A shoe must stay down on the footplate of a walking exoskeleton while the leg swings. This piece comes from the outer edge of the plate over the instep and carries a ratchet buckle; a toothed ladder strap comes to meet it from the other side, sewn to a padded tab 5 mm thick that ends 34.5 mm short of the centre line. The plate has an M4 thread 41 mm from the sole's centre line. The buckle needs a 6 mm hole on top of the foot, above the centre line, and its underside is curved to a 76 mm radius. Shoes are up to 105 mm wide, and their insteps reach about 75 mm above the plate. A heel strap will be sewn on 29 mm above the plate. The pull is about 50 N, at every stride. 120 are needed a year, for indoor use.

A flat strap would have to be lifted and held each time a shoe goes in. I want an arch that stands open by itself. The strap is cloth with a foam core, 5 mm thick and 48 wide, cut flat and shaped warm over a form.

It starts with a 15 mm tab turned in on the plate, under the shoe's edge, with a 4.5 mm hole for the screw. From there it rises upright, 107 mm clear of its opposite side, then leans in over the instep. The top is an arc of 76 mm outer radius, which matches the buckle's underside, and its inside stands 79 mm above the plate.

The buckle's hole lies in the middle of that arc. The strap runs on almost to the arc's far end, so there is padding between the shoe and the ladder on both sides of the buckle.

To be tight on a 75 mm instep, the arch has to come down 4 mm, which takes up about 8 mm of strap. A blunt end would meet the ladder's tab after 5 mm, before the shoe is held. So the last 7 mm are pressed down, while the strap is warm, to a lip with a 1 mm edge, flush with the inner face. It is tucked under the tab as the ladder is drawn in, and the strap can then take up 12 mm before its full thickness meets the tab. The lip is no longer than that because the buckle's frame reaches 24 mm from its hole, and must lie on the full thickness.

The model, in FreeCAD:

```python
"""Instep strap. The origin lies on top of the footplate, on the sole's centre line; x points to the plate's outer edge, y up and z along the foot."""

import math
import FreeCAD as App
import Part
from FreeCAD import Vector

Y = Vector(0, 1, 0)
Z = Vector(0, 0, 1)


def sin(angle):
    return math.sin(math.radians(angle))


def cos(angle):
    return math.cos(math.radians(angle))


CLEAR = {3: 3.4, 4: 4.5, 5: 5.5, 6: 6.6, 8: 9.0}
BUCKLE_BOSS = 6
PAD_T = 5
FOOT_STRAP_T, CROWN_R, CROWN, ARCH_R, STRAP_TAB = PAD_T, 76, 56, 31, 15
LIP, LIP_T = 7, 1  # the end beyond the buckle's frame, and the thickness of its edge


def length_of(item):
    return item[0] * math.radians(item[1]) if isinstance(item, tuple) else item


# An arch over the shoe, with a tab turned in on the footplate at each side
rise, width = 33, 48
t, foot, crown, side = FOOT_STRAP_T, 7.5, CROWN_R - FOOT_STRAP_T / 2, 90 - CROWN / 2
half = crown * sin(CROWN / 2) + (t + 1) * sin(side) + ARCH_R * (1 - cos(side))
flank = [STRAP_TAB, (foot, 90), rise, (ARCH_R, side), t + 1]
total = 2 * sum(map(length_of, flank)) + length_of((crown, CROWN))
start = Vector(half - foot - STRAP_TAB, t / 2, 0)

# The arch opens: the strap from the outer side carries the buckle
path = flank + [(crown, CROWN - 4)]
holes = [(7, CLEAR[4]), (total / 2, BUCKLE_BOSS)]
runs = [sum(map(length_of, path[:k])) for k in range(len(path) + 1)]


def station(run):
    """The place on the band after this run: x along it, y to its left."""
    place = App.Placement(start, App.Rotation())
    for item in path:
        step = min(run, length_of(item))
        if isinstance(item, tuple):
            radius = item[0]
            place = place * App.Placement(Vector(0, radius, 0), App.Rotation(Z, math.degrees(step / radius)))
            place = place * App.Placement(Vector(0, -radius, 0), App.Rotation())
        else:
            place = place * App.Placement(Vector(step, 0, 0), App.Rotation())
        run -= step
    return place


def point(run, side):
    return station(run).multVec(Vector(0, side * t / 2, -width / 2))


def edge_line(side):
    edges = []
    for item, a, b in zip(path, runs, runs[1:]):
        if isinstance(item, tuple):
            edges.append(Part.Arc(point(a, side), point((a + b) / 2, side), point(b, side)).toShape())
        else:
            edges.append(Part.LineSegment(point(a, side), point(b, side)).toShape())
    return edges


first, last = [Part.LineSegment(point(run, -1), point(run, 1)).toShape() for run in (0, runs[-1])]
profile = Part.Wire(edge_line(-1) + [last] + edge_line(1)[::-1] + [first])
strip = Part.Face(profile).extrude(Vector(0, 0, width))

for run, d in holes:
    hole = Part.makeCylinder(d / 2, 2 * t, Vector(0, -t, 0), Y)
    strip = strip.cut(hole.transformed(station(run).toMatrix()))

# the lip, flush with the inner face, goes under the ladder's tab
lip_cut = Part.makeBox(2 * LIP, t, 2 * width, Vector(-LIP, t / 2 - LIP_T - t, -width))
strip = strip.cut(lip_cut.transformed(station(runs[-1]).toMatrix()))

result = strip
Part.show(result)
```
